A carriage is driven sideways by a ball screw, and this part joins the screw's nut to the carriage plate. The plate's flat underside lies 40 mm above the screw's axis and is drilled for M8 screws from above, 22 mm apart along the axis and 54 mm across. The nut has a 40 mm body and a flange with six M6 screws on a 51 mm circle, at 0, 45, 135, 180, 225 and 315° from vertical. Thrust is 700 N in normal use and 2,100 N at the drive's peak, in both directions. A guide shaft's surface runs 50 mm to one side of the axis, and a fixed beam lies 80 mm below it. Volume: 40 a year.

Thrust acts 40 mm below the mounting face, so it tries to tip the bracket. At 2,100 N that is 84 N m. Tipping about the block's edge, the two far M8 screws take about 1.25 kN each, which is small for M8.

A solid 6061 block, 40 mm along the screw, 72 wide and 75 high, is simpler than a welded angle and needs only three set-ups on the mill. It reaches 36 mm towards the shaft, leaving 14, and 35 mm below the axis.

The 40 mm bore runs right through and locates the nut's body, with a lead-in at the flange side. Six M6 threads, 13 mm deep, take the flange. The M8 threads enter 14 mm from the top at 27 mm either side of the axis. There they stay outside the 20 mm radius bore and clear the M6 holes.

The model, in CadQuery:

```python
"""Nut bracket. About the screw's axis z; x is up."""

import math
import cadquery as cq

BLOCK_H = 40
BRACKET, BRACKET_PITCH = (40, 72, 75), (22, 54)
NUT_D = 40
NUT_PCD = 51
NUT_ANGLES = (0, 45, 135, 180, 225, 315)
PITCH = {3: 0.5, 4: 0.7, 5: 0.8, 6: 1, 8: 1.25, 10: 1.5, 12: 1.75}
TAP_DRILL = {3: 2.5, 4: 3.3, 5: 4.2, 6: 5, 8: 6.8, 10: 8.5, 12: 10.2}
LEAD_IN = 0.5
RIGHT = (1, 0, 0)
REAR = (0, 1, 0)
DOWN = (0, 0, -1)
SIDES = (-1, 1)


def grid(dx, dy):
    return [(i * dx / 2, j * dy / 2) for i in SIDES for j in SIDES]


def ring(pcd, angles):
    return [(pcd / 2 * math.cos(math.radians(a)), pcd / 2 * math.sin(math.radians(a))) for a in angles]


def tap(body, plane, points, m, depth):
    """A blind thread, drilled two pitches deeper."""
    return (
        body.copyWorkplane(cq.Workplane(plane))
        .pushPoints(points)
        .hole(m, depth)
        .pushPoints(points)
        .hole(TAP_DRILL[m], depth + 2 * PITCH[m])
    )


NUT_HOLES = ring(NUT_PCD, NUT_ANGLES)

nut_face = cq.Plane((0, 0, 0), RIGHT, DOWN)
top_face = cq.Plane((BLOCK_H, 0, BRACKET[0] / 2), REAR, RIGHT)

bracket = (
    cq.Workplane("XY", origin=(BLOCK_H - BRACKET[2], 0, 0))
    .box(BRACKET[2], BRACKET[1], BRACKET[0], centered=(False, True, False))
    .copyWorkplane(cq.Workplane(nut_face))
    .pushPoints([(0, 0)])
    .hole(NUT_D, BRACKET[0])
    .faces("<Z")
    .edges("%CIRCLE")
    .chamfer(LEAD_IN)
)
bracket = tap(bracket, nut_face, NUT_HOLES, 6, 13)
bracket = tap(bracket, top_face, grid(BRACKET_PITCH[1], BRACKET_PITCH[0]), 8, 14)

result = bracket
```
